People must see from the front and from above which way a driverless carrier is about to move, so a glowing band wraps each side of its nose over red and green LEDs; that makes 400 a year. With the middle of the nose's front as datum, the skin runs upright to 92 mm above and below, turns with a 35 mm outside radius, and slopes back at 19 degrees from level to a knee 244 mm behind and 176 mm from the middle. The covers beside the band are 4 mm thick and leave a gap 51 mm wide, a metal carrier lies 4.15 mm under the skin with 14 mm light slots along its middle, and sun, rain and branches reach it.

The band must spread the light of single LEDs and lie flush with its neighbours. Opal acrylic does the first and stands sunlight. A 4 mm sheet does the second, with 0.15 mm left over the carrier for adhesive.

The shape is bent in one direction only, so a flat blank can be laser cut and bent hot over a simple form. A moulding tool would cost far more for 400 pieces a year.

The strip is 47 mm wide, which leaves 2 mm on each side. It stops 4 mm before each knee. Over 40 K a 250 mm run grows by about 0.7 mm, so the gaps stay open in summer.

Both nose corners keep the 35 mm outside radius of the skin, and the profile is the same above and below the middle. One piece therefore fits left and right.

CAD program (build123d, mm):

```python
"""Light strip. x runs outward from its inner edge, y to the rear, z up; the middle of the nose's front lies at y = -938, z = 0."""

from math import atan2, cos, radians, sin, tan
from build123d import *

WALL = 4
NOSE_Y = -938
COWL_REAR = -520
NOSE_HALF, COWL_HALF, SLOPE, DRAFT = 92, 176, 19, 2
NOSE_R, KNEE_R = 35, 23
KNEE_Y = NOSE_Y + (COWL_HALF - NOSE_HALF) / tan(radians(SLOPE))
LENS_W = 47


def outline(points):
    """A closed sketch through the points; a third number rounds that corner."""
    with BuildSketch() as sketch:
        turn = sum(a[0] * b[1] - a[1] * b[0] for a, b in zip(points, [*points[1:], points[0]]))
        Polygon(*[p[:2] for p in (points if turn > 0 else points[::-1])], align=None)
        for p in points:
            if len(p) > 2 and p[2]:
                fillet(sketch.vertices().sort_by_distance((p[0], p[1], 0))[0], p[2])
    return sketch.sketch


def turn_at(points, k):
    """The angle by which a line of points turns to the left at point k."""
    a, b, c = (Vector(*points[(k + j) % len(points)][:2]) for j in (-1, 0, 1))
    return atan2((b - a).cross(c - b).Z, (b - a).dot(c - b))


def shifted(points, by):
    """An open line moved to its left; the radii of its corners follow."""
    moved = []
    for k, p in enumerate(points):
        a, b = (points[k - 1], p) if k else (p, points[1])
        way = atan2(b[1] - a[1], b[0] - a[0])
        turn = turn_at(points, k) if 0 < k < len(points) - 1 else 0
        reach = by / cos(turn / 2)
        radius = [p[2] - by if turn > 0 else p[2] + by] if len(p) > 2 else []
        moved.append((p[0] - reach * sin(way + turn / 2), p[1] + reach * cos(way + turn / 2), *radius))
    return moved


def folded(points, thickness, radius=None):
    """The section of a folded sheet that lies to the left of the line; radius is the inside radius of all bends."""
    if radius:
        points = [(*p, radius + thickness * (turn_at(points, k) > 0)) if 0 < k < len(points) - 1 else p for k, p in enumerate(points)]
    return outline([*points, *shifted(points, thickness)[::-1]])


def both(half):
    """A line of points, followed by its mirror image about the first axis."""
    return [*half, *[(p[0], -p[1], *p[2:]) for p in half[::-1]]]


def cowl_line(inset=0, rear=COWL_REAR):
    """The cowl's side profile (y, height above the nose's middle), from the top rear round the nose to the bottom rear."""
    tail = COWL_HALF + (rear - KNEE_Y) * tan(radians(DRAFT))
    return shifted(both([(rear, tail), (KNEE_Y, COWL_HALF, KNEE_R), (NOSE_Y, NOSE_HALF, NOSE_R)]), inset)


def lens_line(inset):
    """A light strip's line: up the slope from the nose, it stops short of the knee."""
    line = cowl_line(inset)
    end = Vector(*line[1][:2]) + (Vector(*line[2][:2]) - Vector(*line[1][:2])).normalized() * 4
    return both([(end.X, end.Y), line[2]])


with BuildPart() as part:
    extrude(Plane.YZ * folded(lens_line(0), WALL), amount=LENS_W)

result = part.part
```
